- Closes the top of a robot's column and carries the neck and head. Two needed a year.
- Datum: column centre, x across, y to the rear, z = 0 on the bar tops.
- Below: M4 threads at (±178, ±132) and (±90, ±132). The column measures 380 over its side sheets.
- Front and rear panels stand 284 apart inside and end at z = 4. Nothing may stand proud at the screws.
- Neck foot on top: 64 wide, reaching to y = -104. It has M4 threads from below on a 52 circle at 45°, and takes M4 screws from above at (±21, -94).
- A 19.5 post turns through the centre. A motor below sets its place, so the foot must be free to shift 0.7 mm each way before tightening.
- Cables of 3 mm pass at (±22, 48), in grommets for 8 mm holes; a thin sensor lead passes at (22, 0), in one for 6 mm.
- Load: 3 kg, 128 ahead of the post. Dry room, in view.

The plate is flat with many holes, so it is laser-cut from 5052-H32 sheet, then drilled, countersunk and tapped. It measures 380 x 284 and covers the side sheets' edges.

At 4 mm thick it ends level with the panels. It also takes a full M4 countersink, 2.5 deep, and gives the two toe screws 4 mm of thread. The head's moment is only 3 x 9.8 x 0.128 = 3.8 N m.

The neck must follow its post, so the four holes under the foot are 6 mm for M4 screws, which gives 1 mm each way. The centre hole is 26, leaving 3.25 round the post, so a shifted post still turns free. Eight countersunk screws hold the plate to the bars. The face is deburred and polished, as it is seen.

The part in build123d (millimetres):

```python
"""Top plate."""

import math
from build123d import *

CLEAR = {1.6: 1.8, 2: 2.4, 2.5: 2.9, 3: 3.4, 4: 4.5, 5: 5.5, 6: 6.6, 8: 9, 12: 12.5}
SINK = 2.24  # head of an ISO 10642 screw, in diameters
BAR = 20
CHEST_X = 178
POST_Y = 132
DEPTH = POST_Y + BAR / 2
SHEET = 2
TOP_T = 4
RAIL_SCREW_X = 90
LEAD_HOLE = 8
NECK_PCD = 52
TOE_SCREWS = [(-21, -94), (21, -94)]
NECK_SENSOR = (22, 0)
NECK_FLOAT = 6
CENTRE = [(0, 0)]
LOW = (Align.CENTER, Align.CENTER, Align.MIN)


def ring(pcd, angles):
    return [(pcd / 2 * math.cos(math.radians(a)), pcd / 2 * math.sin(math.radians(a))) for a in angles]


def four(x, y):
    return sorted({(i * x, j * y) for i in (-1, 1) for j in (-1, 1)})


def stud(d, z0, z1, spots=CENTRE, plane=Plane.XY, mode=Mode.ADD):
    with Locations(*[plane.location * Pos(x, y, min(z0, z1)) for x, y in spots]):
        Cylinder(d / 2, abs(z1 - z0), align=LOW, mode=mode)


def drill(d, z0, z1, spots=CENTRE, plane=Plane.XY):
    stud(d, z0, z1, spots, plane, Mode.SUBTRACT)


def countersink(m, z, depth, spots=CENTRE, plane=Plane.XY, sunk=0):
    """sunk: how far the head lies under the face at z."""
    drill(CLEAR[m], z, z + depth, spots, plane)
    with Locations(*[plane.location * Pos(x, y, z) * Rot(180 * (depth < 0), 0, 0) for x, y in spots]):
        Cone(SINK * m / 2 + sunk, m / 2, (SINK - 1) * m / 2 + sunk, align=LOW, mode=Mode.SUBTRACT)


TOP_SCREWS = four(CHEST_X, POST_Y) + four(RAIL_SCREW_X, POST_Y)
NECK_SCREWS = ring(NECK_PCD, (45, 135, 225, 315))
NECK_LEADS, SENSOR_LEAD_HOLE = [(22, 48), (-22, 48)], 6  # where the cables of tilt motor and cameras pass the top plate

with BuildPart() as plate:
    Box(2 * (CHEST_X + BAR / 2 + SHEET), 2 * DEPTH, TOP_T, align=LOW)
    countersink(4, TOP_T, -TOP_T, TOP_SCREWS)
    drill(26, 0, TOP_T)
    drill(NECK_FLOAT, 0, TOP_T, NECK_SCREWS)
    drill(4, 0, TOP_T, TOE_SCREWS)
    drill(LEAD_HOLE, 0, TOP_T, NECK_LEADS)
    drill(SENSOR_LEAD_HOLE, 0, TOP_T, [NECK_SENSOR])

result = plate.part
```
